A belt-driven linear module has a pulley housing at each end of its aluminium profile. A part between them must locate the housing and let it come off for bearing changes without disturbing the joint to the profile.

Datum: the profile's end face, with y across and z up from the pulley axis's height.
- Profile: M4 threads at y ±10.5, z -6 and 4.
- Housing: 50 x 56 mm outside, centred on the datum, with a 30 x 40 mm pocket of 6.5 mm corner radii. Four long M4 screws at y ±20.5, z ±23.5 pass through it from outside.
- Pulley: axis 27 mm from the profile, flanges 35 mm across.
- Belt: 20 mm wide, two runs at z ±15.3, about 4 mm thick with teeth.
- A carriage driven on to its stop pushes this part off the profile with 450 N at z = 25.

Yearly need: 800.

Two sets of screws keep the joints independent. Four countersunk M4 screws hold the plate to the profile, and the housing's long screws end in threads in the plate itself. At 7 mm it gives them about nine turns and still sinks the other heads flush.

A 2 mm high spigot fits the housing's pocket with 0.05 mm play a side, so the housing returns to its place. The spigot is cut away over the middle 22 mm, which gives the screw heads a flat face. It ends 9 mm from the profile and, with its middle gone, clears the pulley's flanges by 3.6 mm. Two 24 x 6 mm slots pass the belt.

The stop's 450 N tilts the plate about its lower edge and loads each upper screw with about 250 N, or 29 MPa in M4.

Spigot and countersinks call for milling, from 6061 flat bar; anodising resists the glue mist.

The part in build123d (millimetres):

```python
"""End plate."""

import math
from functools import cache
from build123d import *

CLEAR = {3: 3.4, 4: 4.5, 5: 5.5, 6: 6.6}
SINK = 2.24
PORTS = [(y, z) for y in (-10.5, 10.5) for z in (-6, 4)]
HOUSING_L = 46
HOUSING_W = 50
HOUSING_H = 56
END_T, END_SPIGOT, SPIGOT_GAP, BELT_SLOT = 7, 2, 22, (24, 6)  # the end plate between profile and housing
POCKET_W, POCKET_H, POCKET_R = 30, 40, 6.5
CAP_SCREWS = [(y, z) for y in (-20.5, 20.5) for z in (-23.5, 23.5)]
PULLEY_TEETH = 20
PITCH = 5
X, Y, Z = Vector(1, 0, 0), Vector(0, 1, 0), Vector(0, 0, 1)
CUT = Mode.SUBTRACT
ON_FLOOR = (Align.CENTER, Align.CENTER, Align.MIN)
SECTION = Plane.YZ


def outline(points):
    """A polygon; a third number rounds that corner."""
    if sum(a[0] * b[1] - b[0] * a[1] for a, b in zip(points, points[1:] + points[:1])) < 0:
        points = points[::-1]
    with BuildSketch() as sketch:
        Polygon(*[p[:2] for p in points], align=None)
        for p in points:
            if len(p) > 2:
                fillet(sketch.vertices().sort_by_distance((p[0], p[1], 0))[0], p[2])
    return sketch.sketch


def rectangle(x0, x1, y0, y1, r=0):
    return outline([(x, y, r) if r else (x, y) for x, y in ((x0, y0), (x1, y0), (x1, y1), (x0, y1))])


def octagon(x0, x1, y0, y1, c):
    return outline([(x0 + c, y0), (x1 - c, y0), (x1, y0 + c), (x1, y1 - c), (x1 - c, y1), (x0 + c, y1), (x0, y1 - c), (x0, y0 + c)])


def slot(x, y, length, width, angle=0):
    with BuildSketch() as sketch:
        with Locations((x, y)):
            SlotOverall(length, width, rotation=angle)
    return sketch.sketch


def prism(sketch, plane, start, end, mode=Mode.ADD, taper=0):
    extrude(plane.offset(start) * sketch, amount=end - start, dir=plane.z_dir, taper=taper, mode=mode)


def block(x0, x1, y0, y1, z0, z1, mode=Mode.ADD):
    with Locations(((x0 + x1) / 2, (y0 + y1) / 2, (z0 + z1) / 2)):
        Box(abs(x1 - x0), abs(y1 - y0), abs(z1 - z0), mode=mode)


def at(origin, z=Z, x=None):
    z = Vector(z)
    return Location(Plane(origin, x if x is not None else Y if abs(z.X) > 0.9 else X - z * (z.X / z.dot(z)), z))


def pins(d, starts, way, length, mode=Mode.ADD):
    with Locations(*[at(p, way) for p in starts]):
        Cylinder(d / 2, length, align=ON_FLOOR, mode=mode)


def holes(d, mouths, way, depth):
    pins(d, mouths, way, depth, CUT)


def sunk(size, mouths, way, depth):
    with Locations(*[at(p, -Vector(way)) for p in mouths]):
        CounterSinkHole(CLEAR[size] / 2, SINK * size / 2, depth, 90)


def tip_radius(teeth, pitch):
    return teeth * pitch / math.tau - {5: 0.57, 3: 0.38}[pitch]  # HTD pitch line offset


BELT_Z = tip_radius(PULLEY_TEETH, PITCH)


def housing_outline():
    return octagon(-HOUSING_W / 2, HOUSING_W / 2, -HOUSING_H / 2, HOUSING_H / 2, 2)


def pulley_pocket(play=0):
    w, h = POCKET_W / 2 - play, POCKET_H / 2 - play
    return rectangle(-w, w, -h, h, POCKET_R - play)


@cache
def make_end_plate():
    """x = 0 bears on the profile's end. Its spigot centres the housing, which comes off by its four long screws."""
    with BuildPart() as plate:
        prism(housing_outline(), SECTION, 0, END_T)
        prism(pulley_pocket(0.05), SECTION, END_T, END_T + END_SPIGOT)
        block(END_T, HOUSING_L, -POCKET_W, POCKET_W, -SPIGOT_GAP / 2, SPIGOT_GAP / 2, CUT)
        for s in (-1, 1):
            prism(slot(0, s * BELT_Z, *BELT_SLOT), SECTION, 0, END_T + END_SPIGOT, CUT)
        sunk(4, [(END_T, y, z) for y, z in PORTS], -X, END_T)
        holes(4, [(0, y, z) for y, z in CAP_SCREWS], X, END_T)
    return plate.part


result = make_end_plate()
```
